The back of a giant robot head needs a light cover that closes the frame and lets a technician in. One a year, indoors; large plastic parts must be V0.

Measured from the mast's axis, and up from the steel floor plate on which the cover stands:
- Floor plate: half width 370 mm at 60 mm behind the axis, narrowing to 318 mm at 480 mm.
- The ears' steel plates stand at 400 mm on each side, bolt heads inward.
- Three pads, 50 mm across, are bonded inside: one on each side wall, halfway back and 42 mm up, and one in the middle of the back, 688 mm up. Each has a 3.6 mm pip, 1.4 mm long, to place it.
- Bolts inside the head must be reached from behind; a separate flat cover, screwed on, closes that way in. Its six 4.2 mm tapping screws pass through the shell into ABS bosses, 20 mm across and 12 mm high, that are cemented inside.

Large, thin and single: V0 ABS sheet, formed over one buck and then trimmed. The wall is drawn 5 mm thick, and that takes sheet of about 12 mm. The sheet must also cover the buck's underside, which is cut off with the foot. Square to the rim, that would ask for 14 mm: 0.55 m² over 1.57 m². So the underside slopes out at 45°: what spans the buck, 0.86 m², then covers 1.87 m² and keeps 46% of its thickness, 5.5 mm on average. Sheet of 5 mm would end near 2 mm. The side walls come out thinner than the back.

The shell is a pan 420 mm deep that opens forward. Its walls follow the floor plate's taper, which is also the 7° of draft that frees it from the buck, and they stay 30 mm or more inside the ear plates. The top is a half round of 370 mm radius, 816 mm above the floor. A 45 mm radius round the back keeps the sheet from thinning at a sharp corner. The foot is cut off straight, to stand on the plate.

An opening of 450 x 560 mm with 150 mm corners admits both arms, and stays below the upper pad. Six 3.3 mm pilots round it take the cover's screws. Three blind dimples, 4 mm across and 1.5 mm deep, place the pads without marking the outside. The drill's point takes them to 2.7 mm, so the wall is gauged there first; where it is under 4 mm, they are cut with a flat-bottomed cutter instead.

The model, in FreeCAD:

```python
"""Skull: the cover at the back of the head. Its origin lies on the floor plate, 60 behind the mast's axis; z points to the rear and y up.
The constants count heights from the ground, where the plate's top is at 1554."""

import math

import FreeCAD as App
import Part
from FreeCAD import Vector

PAINT = 0.1  # the coats between a formed shell and what it bears on
FLANGE_TOP, FLOOR_T = 1550, 4
SKULL_WALL, SKULL_HALF, SKULL_ARCH_Z, SKULL_RIM, SKULL_BACK, SKULL_DRAFT, SKULL_R = 5, 370, 2000, 60, 480, 7, 45
SKULL_HATCH = (450, 560)
SKULL_HATCH_Z = 1880
SKULL_HATCH_R = 150
HATCH_LAP = 30
TAPPING_PILOT = 3.3
TUBE = (40, 3, 6)
NAPE_Z = 2180  # middle of the tube
DIMPLE = (4, 1.5)
BRACKET_T = 5
BRACKET_HOLE_AT = 32


def sin(a):
    return math.sin(math.radians(a))


def cos(a):
    return math.cos(math.radians(a))


def tan(a):
    return math.tan(math.radians(a))


SIDES = (1, -1)
SKULL_FOOT = FLANGE_TOP + FLOOR_T
SKULL_DEPTH = SKULL_BACK - SKULL_RIM


def skull_body(depth):
    """The skull at that depth under its skin; it runs on past its rim and its foot."""
    half, arch, past = SKULL_HALF - depth / cos(SKULL_DRAFT) + 20 * tan(SKULL_DRAFT), SKULL_ARCH_Z - SKULL_FOOT, 20
    top = SKULL_DEPTH - depth
    top_half = half - (past + top) * tan(SKULL_DRAFT)
    profile = Part.makePolygon([
        Vector(-half, -past, -past), Vector(half, -past, -past),
        Vector(top_half, -past, top), Vector(-top_half, -past, top), Vector(-half, -past, -past)])
    lower = Part.Face(profile).extrude(Vector(0, arch + past, 0))
    upper = Part.makeCone(half, top_half, past + top, Vector(0, arch, -past), Vector(0, 0, 1), 180)
    body = lower.fuse(upper).removeSplitter()
    # the sides and the arch of the back, not the edge at the foot
    edges = [e for e in body.Edges if abs(e.CenterOfMass.z - top) < 0.01 and e.CenterOfMass.y > 0]
    return body.makeFillet(SKULL_R - depth, edges)


def hatch_screws(size, radius):
    """Six places round a hatch, from its middle."""
    return [(x * (size[0] + HATCH_LAP) / 2, y * (size[1] / 2 - radius)) for x in SIDES for y in (-1, 0, 1)]


TUBE_HALF = TUBE[0] / 2


def dimples():
    """In the shell's own coordinates, on its inner face; z points into the wall."""
    rise = 2 * BRACKET_T + BRACKET_HOLE_AT  # from a bracket's level to the middle of its pad
    skull_x = SKULL_HALF - SKULL_WALL / cos(SKULL_DRAFT) - SKULL_DEPTH / 2 * tan(SKULL_DRAFT)
    seats = [(Vector(side * skull_x, rise, SKULL_DEPTH / 2), Vector(side * cos(SKULL_DRAFT), 0, sin(SKULL_DRAFT))) for side in SIDES]
    seats.append((Vector(0, NAPE_Z + TUBE_HALF + rise - SKULL_FOOT, SKULL_DEPTH - SKULL_WALL), Vector(0, 0, 1)))
    return [App.Placement(at, App.Rotation(Vector(0, 0, 1), normal)) for at, normal in seats]


def dimple():
    d, depth = DIMPLE
    profile = Part.makePolygon([
        Vector(0, 0, -1), Vector(d / 2, 0, -1), Vector(d / 2, 0, depth), Vector(0, 0, depth + 0.3 * d), Vector(0, 0, -1)])
    return Part.Face(profile).revolve(Vector(0, 0, 0), Vector(0, 0, 1), 360)


part = skull_body(0).cut(skull_body(SKULL_WALL))
part = part.common(Part.makeBox(1000, 1000, 500, Vector(-500, PAINT, 0)))

width, height = SKULL_HATCH
hatch_y = SKULL_HATCH_Z - SKULL_FOOT
cut_z = SKULL_DEPTH - 2 * SKULL_WALL
hatch = Part.makeBox(width, height, 3 * SKULL_WALL, Vector(-width / 2, hatch_y - height / 2, cut_z))
corners = [e for e in hatch.Edges if abs(e.Vertexes[0].Z - e.Vertexes[-1].Z) > 1]
tools = [hatch.makeFillet(SKULL_HATCH_R, corners)]
for x, y in hatch_screws(SKULL_HATCH, SKULL_HATCH_R):
    tools.append(Part.makeCylinder(TAPPING_PILOT / 2, 3 * SKULL_WALL, Vector(x, hatch_y + y, cut_z)))
for place in dimples():
    tool = dimple()
    tool.Placement = place
    tools.append(tool)

result = part.cut(tools)
Part.show(result)
```
